- Carries the outer ends of both pulley axles in a window-cleaning robot's track, and ties them to the gear case on the other side of the belt.
- Datum: x from midway between the pulleys, y up from the glass, z from the belt's middle toward the gear case; mm.
- Drive axle at (42.5, 16.5): plain bush ⌀8 x 4, from z −10.5 to −14.5, up to 30 N radially; the shaft ends at z −14.3.
- Idler pin ⌀4 at (−42.5, 16.5), end z −15.5: 15 N along x and 7 N along y, adjustable ±1 by an M2 screw at z −12.9.
- Gear case: face at z 10.5, with two bosses at (±14, 16.5) that taper from ⌀6 there to ⌀5.84 at their ends, z 3.
- Belt: 18 wide, tooth tips 12.7 above and below the axles. Pulley hubs reach z −10.3; the pulleys' flanges are ⌀30.8.
- Chassis: roof y 35, side wall z −16.5, with two centring ribs at x ±18 that come to z −12.65 above y 27.
- Wet, gritty; 100,000 a year.

Belt tension pulls both ends of this piece toward each other, and the pulleys run only 0.2 mm from it. That calls for a stiff plastic: PA6-GF30, moulded.

A 2 mm cheek, 104 mm long, carries both axle ends. A box 52 mm long reaches from it through the belt loop to within 0.1 mm of the gear case, which limits how far the two sides can tilt. The box is 21.4 mm high, which leaves 2 mm to the belt's teeth on both runs, so only the pulleys bear on the belt. Its walls are 1.8 mm, with a cross web in the middle.

The gear case's bosses plug 1.5 mm into 6.05 mm bores, which places the frame with about 0.2 mm of play at each boss. Two screws from the outside clamp it there, with their heads sunk in the box.

The bush is pressed into a 7.92 mm seat with a 1 mm floor behind it. A 5.6 mm hole right through that floor would let water and grit into the bush, so the hole stops at z −14.7, which leaves a closed floor of 0.8 mm, 0.4 mm clear of the shaft. At the other end a slot lets the idler's pin slide 1 mm each way, and a channel guides the tension screw. The mould parts at the cheek's inner face.

CAD program (build123d, mm):

```python
"""Track frame. The outer cheek, with the box that spaces it from the gear case. The belt runs clear of the box: the pulleys alone bear on it."""

import math
from build123d import *

WALL = 2.0
DRAFT = 0.6
BIG_CLEAR = 3.3
BIG_BOSS = 6.0
CUT = Mode.SUBTRACT
WELL_Z = 35.0
BELT_PITCH = 5.0
RUN_TEETH = 17
PULLEY_R, AXLE_H = 13.9, 16.5
AXLE_X = RUN_TEETH * BELT_PITCH / 2
DRIVE_AT, IDLER_AT = (AXLE_X, AXLE_H), (-AXLE_X, AXLE_H)
CHEEK = 10.5
CASE_FLOOR = CHEEK + WALL
CASE_Y = (3.0, WELL_Z)
CASE_WALL = 1.8
FRAME_HALF, SPACER_HALF, SPACER_GAP = 52.0, 26.0, 2.0
TOOTH_H = 1.2
BUSH_D = 8.0
BUSH_L = 4.0
IDLER_PIN_D = 4.0
IDLER_PIN_L = 31.0
TAKE_UP = 1.0
TENSION_D = 2.0
TENSION_Z = 12.9
FRAME_SCREWS, FRAME_SEAT = [(-14.0, AXLE_H), (14.0, AXLE_H)], 3.0


def taper(outline, z0, z1, mode=Mode.ADD, draft=DRAFT):
    """Extrudes an outline from z0 to z1. Draft narrows it on the way; negative draft widens it."""
    solids = [Solid.extrude(Pos(0, 0, z0) * face, (0, 0, z1 - z0)) for face in outline.faces()]
    if draft:
        root = Plane((0, 0, z0), z_dir=(0, 0, z1 - z0))
        solids = [solid.draft(solid.faces().filter_by(Plane.XY, reverse=True), root, draft) for solid in solids]
    add(solids, mode=mode)


def oblong(xs, ys, r=0.0):
    """A rectangle between two x and two y, with round corners."""
    with BuildSketch() as outline:
        with Locations((sum(xs) / 2, sum(ys) / 2)):
            Rectangle(abs(xs[1] - xs[0]), abs(ys[1] - ys[0]))
        if r:
            fillet(outline.vertices(), r)
    return outline.sketch


def rounded(corners):
    """An outline through corners (x, y, radius)."""
    with BuildSketch() as outline:
        Polygon(*[(x, y) for x, y, _ in corners], align=None)
        for x, y, r in corners:
            if r:
                fillet(outline.vertices().sort_by_distance((x, y, 0))[0], r)
    return outline.sketch


def span(size, middle=0.0):
    return (middle - size / 2, middle + size / 2)


def block(xs, ys, z0, z1, r=0.0, mode=Mode.ADD, draft=DRAFT):
    """A rib, wall or pocket that narrows from z0 to z1."""
    taper(oblong(xs, ys, r), z0, z1, mode, draft)


def post(d, z0, z1, mode=Mode.ADD, draft=DRAFT):
    """A round boss or cored hole, d across at z0, that narrows toward z1."""
    radii = (d / 2, d / 2 - abs(z1 - z0) * math.tan(math.radians(draft)))
    with Locations((0, 0, (z0 + z1) / 2)):
        if draft:
            Cone(*(radii if z1 > z0 else radii[::-1]), abs(z1 - z0), mode=mode)
        else:
            Cylinder(d / 2, abs(z1 - z0), mode=mode)


def core_pin(d, z0, z1, lead_in=0.3, mode=Mode.ADD, draft=0.0):
    """The pin that forms a hole, flared at its mouth, z0."""
    tip = d / 2 - abs(z1 - z0) * math.tan(math.radians(draft))
    turned((0, z0), (d / 2 + lead_in, z0), (d / 2, z0 + math.copysign(lead_in, z1 - z0)), (tip, z1), (0, z1), mode=mode)


def bore(d, z0, z1, lead_in=0.0):
    """A straight hole whose mouth is at z0."""
    if lead_in:
        core_pin(d, z0, z1, lead_in, CUT)
    else:
        post(d, z0, z1, CUT, draft=0)


def turned(*points, mode=Mode.ADD):
    """Revolves the section (radius, z) or (radius, z, corner radius) about z."""
    with BuildPart() as tool:
        revolve(Plane.XZ * rounded([(*p, 0)[:3] for p in points]), Axis.Z)
    add(tool.part, mode=mode)


def idler_seat(way):
    """The pad on a cheek that carries one end of the idler's pin."""
    with BuildPart() as seat:
        block((-FRAME_HALF, IDLER_AT[0] + 5), span(IDLER_PIN_D + 2 * WALL, AXLE_H), way * CASE_FLOOR, way * IDLER_PIN_L / 2)
    return seat.part


def take_up(way):
    """The slot in which the pin slides, and the channel of the screw that draws it."""
    with BuildPart() as room:
        with BuildSketch(mode=Mode.PRIVATE) as slot:
            with Locations(IDLER_AT):
                SlotCenterToCenter(2 * TAKE_UP, IDLER_PIN_D + 0.06)
        taper(slot.sketch, way * CHEEK, way * IDLER_PIN_L / 2, draft=-DRAFT)
        block((-FRAME_HALF - 1, IDLER_AT[0]), span(TENSION_D + 0.3, AXLE_H), way * IDLER_PIN_L / 2, way * (TENSION_Z - TENSION_D / 2 - 0.1))
    return room.part


box = span(2 * (PULLEY_R - TOOTH_H - SPACER_GAP), AXLE_H)
with BuildPart() as frame:
    block(span(2 * FRAME_HALF), CASE_Y, -CASE_FLOOR, -CHEEK, 8, draft=0)
    block(span(2 * SPACER_HALF), box, -CHEEK, CHEEK - 0.1, 3)
    block(span(2 * (SPACER_HALF - CASE_WALL)), (box[0] + CASE_WALL, box[1] - CASE_WALL), CHEEK, -CHEEK, 1.2, CUT)
    block(span(1.5), (box[0] + 1, box[1] - 1), -CHEEK, CHEEK - 2)
    with Locations(*FRAME_SCREWS):
        post(9.8, -CHEEK, FRAME_SEAT + 1.5)
        post(6.4, -CASE_FLOOR, FRAME_SEAT - WALL, CUT)
        bore(BIG_BOSS + 0.05, FRAME_SEAT + 1.5, FRAME_SEAT, 0.3)
        bore(BIG_CLEAR, FRAME_SEAT, FRAME_SEAT - WALL)
    with Locations(DRIVE_AT):
        post(BUSH_D + 3.8, -CASE_FLOOR, -CHEEK - BUSH_L - 1)
        bore(BUSH_D - 0.08, -CHEEK, -CHEEK - BUSH_L, 0.3)
        bore(BUSH_D - 2.4, -CHEEK, -CHEEK - BUSH_L - 0.2)  # clears the shaft's end; the closed floor keeps water and grit out
    add(idler_seat(-1))
    add(take_up(-1), mode=CUT)

result = frame.part
```
